Hold two lead batteries down in a floor scrubber. They stand side by side in a low tray, 58 kg each, and their flat tops, level with each other, reach from 1 to 179 mm on either side of the middle. An M8 rod comes up at 193 mm on each side, on the batteries' cross centre line. Filler caps 30 mm across stand on the tops, the nearest with their centres 45 mm before and behind that line, and must stay free to unscrew. The space ends 220 mm from the middle on each side and 45 mm above the tops. A hard bump at a threshold may throw the batteries up with 1 g, 570 N each. Acid mist is possible. 200 a year.

One flat bar across both batteries, nutted down on the two rods, does the whole job. I laser-cut it from 9.53 mm S235 and powder-coat it against the acid mist.

It is 410 mm long, which leaves 12 mm of steel beyond each rod's centre, and the holes are 9 mm for M8. The caps leave 60 mm between them. At 32 mm wide the bar stays 14 mm from each, enough for fingers to turn them.

When the batteries jump, the bar bows up in the middle and they meet it first at their outer edges, only 14 mm from the rods. But each battery's weight acts through its own middle, 90 mm out, so it tips until its inner edge bears too. That gives 570 × (193 − 90) = 59 N m, and on a 32 × 6.35 section 273 MPa, more than the 235 MPa at which S235 yields.

So 6.35 mm plate would be too thin: a hard bump would leave it bent and the batteries loose. That is why the bar is 9.53 mm thick, which brings the stress down to 121 MPa.

The part in build123d (millimetres):

```python
"""Battery bar."""

from build123d import *

THICK = 9.53  # 6.35 would yield when the batteries jump
SIDES = (-1, 1)  # right, left
ROD_X = 193


def mirrored(half):
    return half + [(-x, y) for x, y in half[::-1]]


def outline(points, radius=0, plane=Plane.XY):
    with BuildSketch() as shape:
        with BuildLine():
            Polyline(*points, close=True)
        make_face()
        if radius:
            fillet(shape.vertices(), radius)
    face = shape.face()
    return plane * (face if face.normal_at().Z > 0 else -face)


points = mirrored([(ROD_X + 12, -16), (ROD_X + 12, 16)])
thickness = THICK
holes = [(s * ROD_X, 0, 9) for s in SIDES]
radius = 5
tabs = ()
windows = ()

with BuildPart() as piece:
    with BuildSketch():
        add(outline(points, radius))
        for (x0, x1), (y0, y1) in tabs:
            add(outline([(x0, y0), (x1, y0), (x1, y1), (x0, y1)]))
        for x, y, d in holes:
            with Locations((x, y)):
                Circle(d / 2, mode=Mode.SUBTRACT)
        for window in windows:
            add(window, mode=Mode.SUBTRACT)
    extrude(amount=thickness)

result = piece.part
```
